A spraying drone needs a tank for 10 litres of pesticide or liquid fertiliser, hung under its battery tray between four legs. 200 a year. Datum: the tank's top face, midway between its four tray screws.

- Four M5 screws from the tray at 94 mm either side, 76 mm ahead and behind, in welded inserts that need 10 mm holes.
- Two battery straps, 20 mm wide, pass under the tray at 22 mm ahead and behind.
- Legs: 18 mm tubes, 53 mm ahead and behind, 139 mm to each side at the top face, splaying out 24 degrees downward.
- Inside the legs the tray's two side flanges hang 28 mm down at the same slope, over 72 mm ahead and behind. At the top face they leave 120 mm to each side.
- Battery and tray fill the space above, to 100 mm ahead; the hub, from 78 mm up, reaches 140 mm ahead.
- Filler: DIN 45 canister thread, mouth 280 mm ahead and 132 mm up.
- Pump on the underside: four inserts, 31 mm either side, 28 and 72 mm behind.
- Outlet: 24 mm hole, 94 mm ahead, where the last liquid gathers.
- Depth at most 200 mm. Vented through the filler's cap.

The tank has to fill an odd space and hold chemicals, at only 200 a year. Rotational moulding in HDPE suits that: a hollow body with its neck in one piece, from a fairly cheap mould in two halves. The wall is 2.5 mm. The pressure is just the liquid's own head, about 0.3 m or 0.03 bar.

The body stays between the tray's flanges, and its sides slope with them. Ahead of the front legs it widens into two wings, 400 mm across, which win back volume. Below, a bowl tapers to a flat underside for the pump, and a sump, 16 mm deeper, gathers the last liquid at the outlet. In all it goes 171 mm down and holds 11 litres to the brim, so 10 litres leave some air.

The neck climbs forward, clear of battery and hub, and sweeps into the body on a wide curve. Its spout carries two turns of the DIN 45 thread.

Two channels, 5 mm deep, cross the top for the straps and stiffen it as well.

CAD program (build123d, mm):

```python
"""Tank. The origin lies 123 mm above the datum, and ahead is -y."""

from functools import cache
from build123d import *

ROTOR_R = 700
TANK_TOP, TANK_BOTTOM, SUMP_BOTTOM = -123, -278, -294
TANK_WALL, TANK_ROUND, NECK_SWEEP = 2.5, 12, 100
TANK_LUMPS = {
    "body": ([(116.5, TANK_TOP), (137, -169), (133, -190)],
             [(-163, TANK_TOP), (149, TANK_TOP), (164, -165), (152, -190), (-168, -190), (-174, -165)],
             [(92, -180), (142, -130), (142, 140), (112, 170)]),
    "wings": ([(175, TANK_TOP), (200, -138), (200, -156), (140, -192)],
              [(-156, TANK_TOP), (-74, TANK_TOP), (-74, -192), (-166, -192), (-172, -150)],
              [(98, -180), (206, -92), (206, -60)]),
    "bowl": ([(120, -165), (96, -257), (48, TANK_BOTTOM)],
             [(-172, -165), (142, -165), (104, TANK_BOTTOM), (-146, TANK_BOTTOM)],
             [(66, -180), (126, -110), (126, 110), (90, 150)]),
    "neck": ([(35, -9), (52, -245)],
             [(-318, -9), (-248, -9), (-214, -62), (-105, -135), (-105, -245), (-165, -245), (-318, -24)],
             [(16, -322), (62, -272), (62, -100)]),
    "sump": ([(34, -252), (28, SUMP_BOTTOM)],
             [(-128, -252), (-60, -252), (-66, SUMP_BOTTOM), (-122, SUMP_BOTTOM)],
             [(40, -140), (40, -50)]),
}
CHANNEL_D, CHANNEL_DEEP = 40, 5
SPOUT_Y, SPOUT_Z, SPOUT_D, SPOUT_H = -280, -9, 42, 18
SPOUT_PITCH, BEAD_R, BEAD_Z, BEAD_TURNS = 4, 1.3, 6, 2  # the canister thread DIN 45, 45 x 4
OUTLET_AT, OUTLET_HOLE = (0, -94, SUMP_BOTTOM), 24
TANK_NUTS = [(x, y) for x in (-94, 94) for y in (-76, 76)]
TANK_NUT_D = 10
PUMP_Y = 50
PUMP_FEET = [(x, y) for x in (-31, 31) for y in (-22, 22)]
BELT_Y = (-22, 22)
UP = (Align.CENTER, Align.CENTER, Align.MIN)
CUT = Mode.SUBTRACT


def both_sides(points):
    return [*points, *[(-x, y) for x, y in points[::-1]]]


def outline(points, plane=Plane.XY, inset=0, corner=0):
    with BuildSketch(plane) as sketch:
        Polygon(*points, align=None)
        if inset:
            offset(amount=-inset, kind=Kind.INTERSECTION)
        if corner:
            fillet(sketch.vertices(), corner)
    return sketch.sketch


def barrel(d, start, end, mode=Mode.ADD):
    """A cylinder, or a hole, between two points."""
    way = Vector(end) - Vector(start)
    with Locations(Plane(start, z_dir=way)):
        Cylinder(d / 2, way.length, align=UP, mode=mode)


def holes(d, points, z0, z1):
    for x, y in points:
        barrel(d, (x, y, z0), (x, y, z1), CUT)


def thread_bead(d, z):
    """The raised round thread of the spout."""
    with BuildPart() as bead:
        with BuildLine() as path:
            Helix(SPOUT_PITCH, BEAD_TURNS * SPOUT_PITCH, d / 2, center=(0, 0, z))
        with BuildSketch(Plane(path.line @ 0, z_dir=path.line % 0)):
            Circle(BEAD_R)
        sweep(is_frenet=True)
    return bead.part


@cache
def tank_body():
    lumps = []
    for name, (front, side, plan) in TANK_LUMPS.items():
        flank = outline(side, Plane.YZ, TANK_ROUND)
        if name == "neck":  # its back sweeps into the body
            flank = fillet(flank.vertices().sort_by_distance((0, *side[2]))[0], NECK_SWEEP)
        with BuildPart() as lump:
            extrude(outline(both_sides(front), Plane.XZ, TANK_ROUND), ROTOR_R, both=True)
            extrude(flank, ROTOR_R, both=True, mode=Mode.INTERSECT)
            extrude(outline(both_sides(plan), Plane.XY, TANK_ROUND), ROTOR_R, both=True, mode=Mode.INTERSECT)
            offset(amount=TANK_ROUND)
        lumps.append(lump.part)
    with BuildPart() as body:
        for lump in lumps:
            add(lump)
        for y in BELT_Y:  # channels for the battery straps, which also stiffen the top
            barrel(CHANNEL_D, (-ROTOR_R, y, TANK_TOP - CHANNEL_DEEP + CHANNEL_D / 2),
                   (ROTOR_R, y, TANK_TOP - CHANNEL_DEEP + CHANNEL_D / 2), CUT)
        barrel(SPOUT_D, (0, SPOUT_Y, SPOUT_Z - 6), (0, SPOUT_Y, SPOUT_Z + SPOUT_H))
    return body.part


PUMP_NUTS = [(x, PUMP_Y + y) for x, y in PUMP_FEET]


def tank_skin():
    return tank_body() + Pos(0, SPOUT_Y, SPOUT_Z) * Rot(0, 0, 90) * thread_bead(SPOUT_D - 0.2, BEAD_Z)


def tank_room():
    """What the tank holds: 11 litres to the brim."""
    return offset(tank_body(), -TANK_WALL)


outside, inside = tank_skin(), tank_room()
with BuildPart() as tank:
    add(outside)
    add(inside, mode=CUT)
    holes(SPOUT_D - 2 * TANK_WALL, [(0, SPOUT_Y)], SPOUT_Z + 1, SPOUT_Z + SPOUT_H)
    holes(TANK_NUT_D, TANK_NUTS, TANK_TOP - 5, TANK_TOP + 1)
    holes(TANK_NUT_D, PUMP_NUTS, TANK_BOTTOM - 1, TANK_BOTTOM + 5)
    holes(OUTLET_HOLE, [OUTLET_AT[:2]], OUTLET_AT[2] - 1, OUTLET_AT[2] + 5)

result = tank.part
```
